This upright plate closes the end of a linear drive, holds its servo and carries one end of a hot-plate frame. Heights are from the bed's underside, widths from the centre line. The servo has a 50 mm pilot, 3 high, a 14 mm shaft at height 34, and four M5 screws on a 70 circle at 45°. The bed's end has a 9 mm high seat and M5 threads at ±40 and ±72, height 4.5. Two frame bars, underside at 77, stand on levelling sleeves with M5 screws at ±100; they load the plate with about 100 N. Two M5 buffer studs at ±85, height 24, take 136 N together. A grease gun must reach nipples at ±62, height 32, and the ball nut's nipple, 38 in front of the centre line, height 34. Cables must pass, some of them low down at the front edge. The housing is 226 wide inside. We build 60 a year.

Servo, bed and frame all meet at this piece, so it is milled from one aluminium block in two set-ups. The long-edge holes follow in a jig.

It is 12 mm thick, 225 wide and 71 high. That leaves 0.5 mm to the housing at each side and 6 mm under the bars for the sleeves. A 50.05 mm recess, 4 deep, centres the servo; a 34 mm hole passes its shaft. The servo's threads go right through, but the bed's end stands behind half of each lower one, 10 mm in, so the servo's screws may enter the plate by 9 mm at most.

A rebate, 2 mm deep and 9 high, sits on the bed's end and fixes the plate's height before its four screws are tightened.

Two windows of 36 × 34 mm at ±52 pass cables and the grease gun. They leave 9 mm of metal beside the servo's recess and 11 mm under the top edge. A notch in the front lower corner, 20.5 × 15 mm, lets the low lines through.

CAD program (CadQuery, mm):

```python
"""Motor end plate. The bed's underside is z = 1, so heights here are 1 more than from the bed; the front is -Y."""

import cadquery as cq

PITCH = {5: 0.8}
CLEAR = {5: 5.5}
DRILL_POINT = 0.18  # height of a 140 degree point, in diameters


def grid(us, vs):
    return [(u, v) for u in us for v in vs]


def pair(half, centre=0):
    return [centre - half, centre + half]


LAND_H = 1
HOUSING_W = 230
SHEET = 2
INSIDE = HOUSING_W / 2 - SHEET
BED_W = 180
BED_T = 10
BED_TOP = LAND_H + BED_T
RAIL_Z = BED_TOP - 1
REBATE = 2
END_PLATE_T, END_PLATE_H, END_PLATE_SCREWS = 12, 72, pair(40) + pair(72)
WINDOW, WINDOW_Y, WINDOW_Z = (36, 34), 52, 44  # they pass the cables, and a grease gun once the housing's end panel is off
SCREW_Z = RAIL_Z + 25
BUFFER_SPOTS = grid(pair(85), [25])
BAR_SCREW_Y = 100
BED_END_HOLES = grid(END_PLATE_SCREWS, [(LAND_H + RAIL_Z) / 2])


def tapped_hole(size, depth):
    """A blind tapped hole to cut, with its mouth at the origin, going down."""
    pitch = PITCH[size]
    drill = size - pitch
    drilled = depth + 2 * pitch
    return (
        cq.Workplane("XZ")
        .polyline([
            (0, 0),
            (size / 2, 0),
            (size / 2, -depth),
            (drill / 2, -depth),
            (drill / 2, -drilled),
            (0, -drilled - drill * DRILL_POINT),
        ])
        .close()
        .revolve(360, (0, 0), (0, 1))
    )


def make_motor_end_plate():
    """Its outer face is x = 0; its rebate sits on the bed's end."""
    y = INSIDE - 0.5
    notch_y, notch_z = -BED_W / 2 - 2, 16  # way for the low cables at the front edge
    notch_r = 6.5
    plate = (
        cq.Workplane("YZ")
        .moveTo(-y, notch_z)
        .lineTo(notch_y - notch_r, notch_z)
        .tangentArcPoint((notch_y, notch_z - notch_r), relative=False)
        .lineTo(notch_y, LAND_H)
        .lineTo(y, LAND_H)
        .lineTo(y, END_PLATE_H)
        .lineTo(-y, END_PLATE_H)
        .close()
        .extrude(END_PLATE_T)
    )

    rebate = cq.Workplane(origin=(END_PLATE_T - REBATE, -y, LAND_H)).box(
        REBATE, 2 * y, RAIL_Z - LAND_H, centered=False
    )
    plate = plate.cut(rebate)

    for middle in pair(WINDOW_Y):
        window = (
            cq.Workplane("YZ", origin=(0, middle, WINDOW_Z))
            .rect(*WINDOW)
            .extrude(END_PLATE_T)
            .edges("|X")
            .fillet(8)
        )
        plate = plate.cut(window)

    plate = (
        plate
        .copyWorkplane(cq.Workplane("YZ"))
        .pushPoints(BED_END_HOLES)
        .circle(CLEAR[5] / 2)
        .cutBlind(END_PLATE_T)
        .copyWorkplane(cq.Workplane("YZ"))
        .pushPoints(BUFFER_SPOTS)
        .circle(5 / 2)
        .cutBlind(END_PLATE_T)
    )

    for bar_y in pair(BAR_SCREW_Y):
        plate = plate.cut(tapped_hole(5, 13).translate((END_PLATE_T / 2, bar_y, END_PLATE_H)))

    servo = cq.Workplane("YZ", origin=(0, 0, SCREW_Z))
    return (
        plate
        .copyWorkplane(servo)
        .circle(50.05 / 2)
        .cutBlind(4)
        .copyWorkplane(servo)
        .circle(34 / 2)
        .cutBlind(END_PLATE_T)
        .copyWorkplane(servo)
        .polarArray(35, 45, 360, 4)  # 60 mm servo face: PCD 70, pilot 50
        .circle(5 / 2)
        .cutBlind(END_PLATE_T)
    )


result = make_motor_end_plate()
```
